- Upper cover of a toy animal's body. A hood swings over it on a cross axis. Datum: middle of that axis; x ahead, y left, z up.
- Hood: its inside is a barrel of radius 60 and half width 46.3. It must never touch.
- Belly below: the seam runs through (x, z) = (-50, 0.5), (-12, 6), (14, 17.3), (45, 16).
- Face in front: the edge runs through (31, 15), (32, 26), (41, 31).
- The belly offers four round seats, 4.2 across, at (11, ±28, 24) and (-29, ±32, 14), open from below for fastening.
- Each ear has a 3.5 mm peg along y at x 25.5, z 16.9, on the seam.
- Wiring inside reaches 54.5 from the axis.
- The 300 g toy may fall 1 m. The cover is visible when the hood opens.
- 200,000 a year.

There are 5.5 mm between the wiring and the hood. I put the outside at radius 58 and half width 44, which leaves 2 mm to the hood at the top, 2.3 at the sides and about 1.5 on the shoulders between them, and make the wall 1.6. The inside then lies at 56.4, clear of the wires.

It is injection moulded in ABS, which is tough enough for falls and takes a good surface. The section is widest at the seam and closes in above it, so the dome lifts straight off its core. Seam and face edge each keep a 0.1 mm gap.

Four long bosses reach down into the belly's seats. They are 4.0 across at the foot, so the seats centre them, and they thicken upwards for draft. Each has a 1.6 mm pilot, 12 deep, for a 2 mm tapping screw from below, so no screw shows on top.

The bosses will mark the visible outside, and I have no sure cure while the seats stay where the brief puts them. They are 24 mm long in front and 21 behind, so above the pilot they are solid, and they meet the 1.6 wall 4.5 thick, nearly three times its thickness: the surface sinks there. A pilot all the way up needs a core pin 1.6 thick and up to 24 long, which the melt bends. A slot down the boss, through which the core could back that pin, would let the screw spread the boss. A fine texture on the outside makes the marks fainter but doesn't hide them.

The lead engineer has to choose before the moulds are made: accept the marks, or have the belly's seats raised by 12 in front and 9 behind, to z 36 and 23, and these bosses start there too. I would raise them. The pilots then run up to the wall, where the bosses are 4.25 across and the pilots 1.35, and leave a ring 1.45 thick, and the texture hides what sink remains. Both parts must change together, or the screws miss the bosses.

The ear pegs lie on the seam, so the dome has half of each 3.6 mm hole and the belly the other half.

The model, in CadQuery:

```python
"""Dome."""

import math
import cadquery as cq


def sin(degrees):
    return math.sin(math.radians(degrees))


def cos(degrees):
    return math.cos(math.radians(degrees))


DRAFT = 0.6
WALL = 1.6
PILOT = 1.6
BOSS = 4.2
DOME_R = 58
BODY_HALF = 44
DOME_FULL = 2.8
BODY_OUTLINE = [
    *[(DOME_R * cos(a), DOME_R * sin(a), DOME_FULL) for a in range(180, 44, -15)],
    (46.3, 34.5, 2.8), (49, 27, 2.75), (49, 19, 2.65), (49, 12, 2.5), (49.3, 6, 2.4), (49.6, 1, 2.3), (49, -3.5, 2.2), (46.6, -8.3, 2.15), (40, -11.7, 2.1), (32, -13.7, 2.1),
    (21, -18.5, 2.1), (7, -22, 2.2), (-10, -23, 2.3), (-28, -22.5, 2.4), (-43, -20, 2.5), (-52.5, -15, 2.6), (-57, -8, 2.7),
]
BODY_WIDEST = (12, 16)  # x, z; on the seam, so that dome and belly both leave their moulds
SNOUT, SNOUT_WIDE, SNOUT_HIGH, SNOUT_Z = 6.5, 17, 6.5, -1
SEAM = [(-70, 0), (-50, 0.5), (-30, 2.5), (-12, 6), (0, 9), (5.5, 11.5), (9, 15.5), (14, 17.3), (22, 17), (45, 16)]  # dome against belly
FACE_EDGE = [(35, -25), (33.2, -6), (32, 4.5), (31, 15), (32, 26), (35, 30), (41, 31), (47, 29), (70, 20)]
SEAM_GAP = 0.1
DOME_SCREWS = [(x, side * y, z) for x, y, z in ((11, 28, 24), (-29, 32, 14)) for side in (-1, 1)]  # z: where the dome's boss seats
EAR_PEG = (25.5, 16.9, 3.5)
UP = (0, 0, 1)


def post(at, d, length, draft=DRAFT):
    """A round boss or hole, d across at its start, that narrows along its way."""
    end = d / 2 - length * math.tan(math.radians(draft))
    return cq.Solid.makeCone(d / 2, end, length, cq.Vector(at), cq.Vector(UP))


def skin(rings):
    """A smooth solid through closed rings of points."""
    wires = []
    for ring in rings:
        points = [cq.Vector(*point) for point in ring]
        edge = cq.Edge.makeSpline(points, periodic=True, parameters=list(range(len(ring) + 1)))
        wires.append(cq.Wire.assembleEdges([edge]))
    return cq.Workplane(obj=cq.Solid.makeLoft(wires))


def inset(outline, by):
    """A clockwise outline, moved inward."""
    moved = []
    for before, here, after in zip(outline[-1:] + outline[:-1], outline, outline[1:] + outline[:1]):
        a, b, c = (cq.Vector(*point[:2]) for point in (before, here, after))
        way = ((b - a).normalized() + (c - b).normalized()).normalized() * by
        moved.append((here[0] + way.y, here[1] - way.x, *here[2:]))
    return moved


def barrel(outline, half, drift, swell):
    """A side outline (x, z, fullness) that shrinks towards its centre on both sides, as a superellipse does."""
    rings = []
    for turn in (-82, -73, -63, -52, -41, -30, -20, -12, -6, 0, 6, 12, 20, 30, 41, 52, 63, 73, 82):
        y = half * sin(turn) / (cos(turn) ** DOME_FULL + abs(sin(turn)) ** DOME_FULL) ** (1 / DOME_FULL)
        ring = []
        for x, z, full in outline:
            k = (1 - abs(y / half) ** full) ** (1 / full)
            x += swell(x, y, z)
            u, w = (k * v + d * (1 - k) ** 2 for v, d in zip((x, z), drift))
            ring.append((u, y, w))
        rings.append(ring)
    return skin(rings)


def across(points, curve):
    """A prism along y. Its side outline runs smoothly through curve, then straight through points."""
    return (
        cq.Workplane("XZ")
        .spline(curve)
        .polyline(points, includeCurrent=True)
        .close()
        .extrude(90, both=True)
    )


def body_skin(depth=0):
    """The body's outside, or the surface that lies so deep under it."""
    def snout(x, y, z):
        return SNOUT * math.exp(-(y / SNOUT_WIDE) ** 2 - ((z - SNOUT_Z) / SNOUT_HIGH) ** 2) * (x > 0)
    return barrel(inset(BODY_OUTLINE, depth), BODY_HALF - depth, drift=BODY_WIDEST, swell=snout)


def under_seam(lift=0):
    return across([(99, SEAM[-1][1]), (99, -99), (-99, -99), (-99, lift)], curve=[(x, z + lift) for x, z in SEAM])


def face_zone(grow=0):
    edge = inset(FACE_EDGE + [(70, -25)], -grow)[:-1]
    return across([(99, edge[-1][1]), (99, -99), (edge[0][0], -99)], curve=edge)


def buried(features, within):
    """Bosses and ribs, ended inside the wall that they stand on."""
    return [cq.Workplane(obj=feature).intersect(within) for feature in features]


def ear_peg(side, more=0):
    x, z, d = EAR_PEG
    return cq.Solid.makeCylinder((d + more) / 2, 6 + 30 * more, cq.Vector(x, side * 37, z), cq.Vector(0, side, 0))


dome = (
    body_skin()
    .cut(body_skin(WALL))
    .cut(under_seam(SEAM_GAP))
    .cut(face_zone(SEAM_GAP))
)
for boss in buried([post(at, BOSS - 0.2, 32, draft=-DRAFT) for at in DOME_SCREWS], body_skin(WALL / 2)):
    dome = dome.union(boss)
for at in DOME_SCREWS:
    dome = dome.cut(post(at, PILOT, 12))
for side in (-1, 1):
    dome = dome.cut(ear_peg(side, 0.1))

result = dome
```
